A 24 kg spraying drone lands on two parallel runners. Each is held by two moulded joints whose centres lie 122 mm ahead of and behind the runner's middle; a joint grips 40 mm of an 18 mm diameter and has 3.1 mm pegs that enter from both sides at its centre. Outside each joint a soft sleeve, 152 mm long, is pushed over the runner as the ground contact. In the worst landing 473 N, twice the full weight, pushes up on one end. Wet soil and spray residue are normal. Two per aircraft make 200 a year.

Joint and sleeve together reach 294 mm from the middle, so the runner is 590 mm long, which leaves 1 mm to spare at each end. The landing load then acts 173 mm from the joint's centre: 473 N x 173 mm = 82 N m.

An 18 x 1 mm tube has about 210 mm³ of section modulus there, with the peg holes taken off, which makes 390 MPa. 6061-T6, at about 275 MPa, would bend. 7075-T6 yields at about 500, so it holds with the same light wall.

The tube is sawn, drilled in a jig and anodised against the wet. Its only features are two 3.3 mm cross holes, 173 and 417 mm from one end. The pegs drop into them and set the runner's position and roll without measuring. They lie near the tube's sides on the aircraft, away from the most stressed top and bottom.

The model, in CadQuery:

```python
"""Skid. It runs along x from one end, at x = 0. The peg holes run along z, which points sideways on the aircraft, 17.5 degrees off level."""

import cadquery as cq

TUBE_D = 18
TUBE_WALL = 1
SKID_L = 590
LEG_Y = 122
PEG_HOLE = 3.3
SIDES = (-1, 1)
SKID_PEGS = [SKID_L / 2 + side * LEG_Y for side in SIDES]
d = TUBE_D
wall = TUBE_WALL
length = SKID_L
peg_holes = SKID_PEGS

piece = cq.Workplane("YZ").circle(d / 2).circle(d / 2 - wall).extrude(length)
pegs = (
    cq.Workplane("XY")
    .pushPoints([(x, 0) for x in peg_holes])
    .circle(PEG_HOLE / 2)
    .extrude(d, both=True)
)

result = piece.cut(pegs)
```
